The front of a robot's wrist needs a cap that holds the output bearing in place and keeps grease in and washing water and weld dust out.

Datum: the bearing's front face, distances forward. The bearing's outer ring is 65 mm outside. The steel housing round it ends at -0.25, and a lip on it, bore 87, reaches 4.75. Six M4 screws on a 78 mm circle go through that housing into threads behind it. A 4 mm pin at 39 mm radius, 4 proud, sets the angle. The tool flange turns in the middle on a 45 mm hub; its disc starts at 14. A bought seal of 45 × 62 × 8 runs on the hub. A 4 mm gauge pin comes through the flange, 36.5 mm from the axis, to set the zero. Seen from the front, one screw is at twelve o'clock, the fixed pin at five and the gauge pin at three.

The bearing passes up to 137 N m of tilt. 400 a year.

What must be clamped is the bearing's ring, not the housing. So the cap's inner face lies at 0 and its shoulder at 5, each 0.25 mm clear of the housing, and all the screws' force goes through the ring. At 137 N m the worst of six screws sees 4 × 137 / (6 × 0.078) ≈ 1.2 kN, which M4 holds.

It is turned from C45 and blackened. A spigot of 87 mm centres it in the lip. The O-ring, a 1.5 mm cord, sits in that spigot, outside the screw circle, so water that creeps past the lip can't reach the holes. But they are also open to the wash in front, where a bare screw head doesn't seal, and they come out behind the O-ring, beside the bearing. So each screw must go in with liquid gasket under its head. The O-ring's groove, 1.95 wide and 1.15 deep, squeezes the cord by 23% and is 79% full.

The shaft seal has a 62 mm seat, 8 deep, over a 56 mm bore. The face ends at 13, 1 mm behind the flange's disc. Screw heads are sunk 5.5 mm, out of the flange's way. The rim is milled to 94 mm, with a small lug, and the cap has reamed holes for both pins.

The model, in build123d:

```python
"""Seal cap. z runs forward from the wrist's centre, so the bearing's front face, the brief's datum, is at z = 92. On the robot -y is up."""

import math
from collections import namedtuple
from build123d import *

SLIP = 0.04  # comes off a spigot or a shaft that slides into its seat
LEAD_IN = 0.6  # chamfer on bores and spigots
CLEAR = {3: 3.4, 4: 4.5, 5: 5.5, 6: 6.6, 8: 9, 10: 11, 12: 13.5, 16: 17.5}
COUNTERBORE = {3: 6.5, 4: 8, 5: 10, 6: 11, 8: 15, 10: 18, 12: 20}
ORIGIN = Vector(0, 0, 0)
BACK, FAR, UP = Vector(1, 0, 0), Vector(0, 1, 0), Vector(0, 0, 1)
DOWN = -UP


class View(namedtuple("View", "origin u v n")):
    """A drawing plane: outlines are given along u and v, levels along n."""

    def at(self, u, v, level=0):
        return self.origin + self.u * u + self.v * v + self.n * level

    def spots(self, points, level):
        return [self.at(u, v, level) for u, v in points]


PLAN = View(ORIGIN, BACK, FAR, UP)


def aimed(at, way, toward, turn=0):
    """Stands a piece on a point, with its z along way and its x toward a direction."""
    return Plane(Vector(at), x_dir=toward, z_dir=way).location * Rot(0, 0, turn)


def place(at, way, turn=0):
    """Stands a round piece on a point, with its z along way."""
    return aimed(at, way, FAR if abs(way.X) > 0.1 else BACK, turn)


def polar(radius, angle, centre=(0, 0)):
    return centre[0] + radius * math.cos(math.radians(angle)), centre[1] + radius * math.sin(math.radians(angle))


def ring(pcd, count, start=0, centre=(0, 0)):
    return [polar(pcd / 2, start + 360 * k / count, centre) for k in range(count)]


def corners(points, inset=0):
    """An outline from its corners (u, v, radius), anticlockwise. Outlines are lists of circles (u, v, r) that a string runs round; r < 0 is a hollow."""
    circles = []
    for k, (u, v, r) in enumerate(points):
        here = Vector(u, v)
        come, go = (here - Vector(*points[k - 1][:2])).normalized(), (Vector(*points[(k + 1) % len(points)][:2]) - here).normalized()
        sign = 1 if come.cross(go).Z > 0 else -1
        mitre = (UP.cross(come) + UP.cross(go)) / (1 + come.dot(go))
        radius = sign * max(r - sign * inset, min(r, 11))
        centre = here + mitre * (inset + radius)
        circles.append((centre.X, centre.Y, radius))
    return circles


def oblong(u0, u1, v0, v1, r):
    return corners([(u0, v0, r), (u1, v0, r), (u1, v1, r), (u0, v1, r)])


def string(circles):
    """The arcs (start, middle, end) of an outline; straight lines join them."""
    headings = []
    for (u0, v0, r0), (u1, v1, r1) in zip(circles, circles[1:] + circles[:1]):
        headings.append(math.degrees(math.atan2(v1 - v0, u1 - u0) + math.asin((r0 - r1) / math.hypot(u1 - u0, v1 - v0))))
    arcs = []
    for k, (u, v, r) in enumerate(circles):
        sweep = (headings[k] - headings[k - 1]) % 360 - 360 * (r < 0)
        arcs.append([polar(r, headings[k - 1] - 90 + sweep * part, (u, v)) for part in (0, 0.5, 1)])
    return arcs


def wire(view, circles, level):
    if len(circles) == 1:
        u, v, r = circles[0]
        return Wire.make_circle(r, Plane(view.at(u, v, level), x_dir=view.u, z_dir=view.n))
    arcs, edges = [view.spots(arc, level) for arc in string(circles)], []
    for arc, following in zip(arcs, arcs[1:] + arcs[:1]):
        edges += [Edge.make_three_point_arc(*arc), Edge.make_line(arc[2], following[0])]
    return Wire(edges)


def chamfered(profile):
    """Points (radius, z) of a turned section given as (diameter, z) or (diameter, z, chamfer)."""
    points, out = [Vector(p[0] / 2, p[1]) for p in profile], []
    for k, p in enumerate(profile):
        neighbours = (points[k - 1], points[(k + 1) % len(points)])
        out += [points[k] + (q - points[k]).normalized() * p[2] for q in neighbours] if len(p) > 2 else [points[k]]
    return [(p.X, p.Y) for p in out]


def section(profile):
    return Face(Wire.make_polygon([(r, 0, z) for r, z in chamfered(profile)]))


def turned(profile, at=ORIGIN, way=UP):
    return Solid.revolve(section(profile), 360, Axis.Z).moved(place(at, way))


class Flat(namedtuple("Flat", "view outline floor top islands open", defaults=((), True))):
    """A face milled from top down to floor inside an outline. It is a pocket if not open."""

    @property
    def way(self):
        return self.view.n * math.copysign(1, self.top - self.floor)

    def solids(self):
        face = Face(wire(self.view, self.outline, self.floor), [wire(self.view, island, self.floor) for island in self.islands])
        return [Solid.extrude(face, self.view.n * (self.top - self.floor))]


class Holes(namedtuple("Holes", "way spots d depth kind head through above pitch", defaults=("drill", None, False, 0, 0))):
    """Drilled, tapped or reamed holes from a face that looks along way; head is a counterbore (diameter, depth), and above how far the metal may rise over the spot."""

    @property
    def drilled(self):
        return self.depth if self.through or self.kind != "tap" else self.depth + 2.5 * self.pitch

    def solids(self):
        profile = [(self.head[0], self.above), (self.head[0], -self.head[1]), (self.d, -self.head[1])] if self.head else [(self.d, self.above)]
        profile.append((self.d, -self.depth))
        if self.drilled > self.depth:
            profile += [(self.d - self.pitch, -self.depth), (self.d - self.pitch, -self.drilled)]
        tool = turned([(0, self.above), *profile, (0, -self.drilled)])
        return [tool.moved(place(spot, self.way)) for spot in self.spots]

    def threads(self):
        return [{"male": False, "d": self.d, "pitch": self.pitch, "from": spot, "to": spot - self.way * self.depth} for spot in self.spots]

    def seats(self):
        """Where the screws' heads bear."""
        return [spot - self.way * (self.head[1] if self.head else 0) for spot in self.spots]


def clearance(way, spots, size, depth, sunk=0, above=0):
    return Holes(way, spots, CLEAR[size], depth, "drill", (COUNTERBORE[size], sunk) if sunk else None, True, above)


def reamed(way, spots, d, depth, through=False):
    return Holes(way, spots, d, depth, "ream", None, through)


def machine(features):
    """Cuts the features from the part that is being built."""
    for feature in features:
        add(feature.solids(), mode=Mode.SUBTRACT)


TILT_PCD = 78
TILT_SCREWS = ring(TILT_PCD, 6, 30)
TILT_DOWEL = polar(TILT_PCD / 2, 120)
CAP_6_AT = 92
CAP_6_TOP = 105
CAP_PILOT = 87
CAP_RIM = CAP_6_AT + 5
CAP_GROOVE_AT, CAP_GROOVE_W, CAP_GROOVE_D = CAP_6_AT + 1.6, 1.95, CAP_PILOT - 2.3  # the cord is squeezed by 23%, and fills 79% of it
CAP_D, CAP_LUG = 94, 4  # its rim is milled round, but for a lug on top
CAP_OUTLINE = [(0, 0, CAP_D / 2), *[(side * 5, 2.5 - CAP_D / 2 - CAP_LUG, 2) for side in (-1, 1)]]
SEAL_CAP = [(56, CAP_6_AT), (CAP_PILOT - SLIP, CAP_6_AT, 0.5), (CAP_PILOT - SLIP, CAP_GROOVE_AT), (CAP_GROOVE_D, CAP_GROOVE_AT), (CAP_GROOVE_D, CAP_GROOVE_AT + CAP_GROOVE_W), (CAP_PILOT - SLIP, CAP_GROOVE_AT + CAP_GROOVE_W),
            (CAP_PILOT - SLIP, CAP_RIM), (CAP_D + 2 * CAP_LUG, CAP_RIM, 0.5), (CAP_D + 2 * CAP_LUG, CAP_6_TOP, 2), (62, CAP_6_TOP, LEAD_IN), (62, CAP_6_TOP - 8), (56, CAP_6_TOP - 8)]
SEAL_CAP_SCREWS = clearance(UP, PLAN.spots(TILT_SCREWS, CAP_6_TOP), 4, CAP_6_TOP - CAP_6_AT, 5.5)
ZERO_6, ZERO_6_PIN = (-36.5, 0), 4
SEAL_CAP_CUTS = [SEAL_CAP_SCREWS, Flat(PLAN, oblong(-70, 70, -70, 70, 7), CAP_RIM - 0.1, CAP_6_TOP, [CAP_OUTLINE], False), reamed(UP, [PLAN.at(*ZERO_6, CAP_6_TOP)], ZERO_6_PIN, 7), reamed(DOWN, [PLAN.at(*TILT_DOWEL, CAP_6_AT)], 4, 5)]
profile = SEAL_CAP
cuts = SEAL_CAP_CUTS

with BuildPart() as piece:
    revolve(section(profile), Axis.Z)
    machine(cuts)

result = piece.part
```
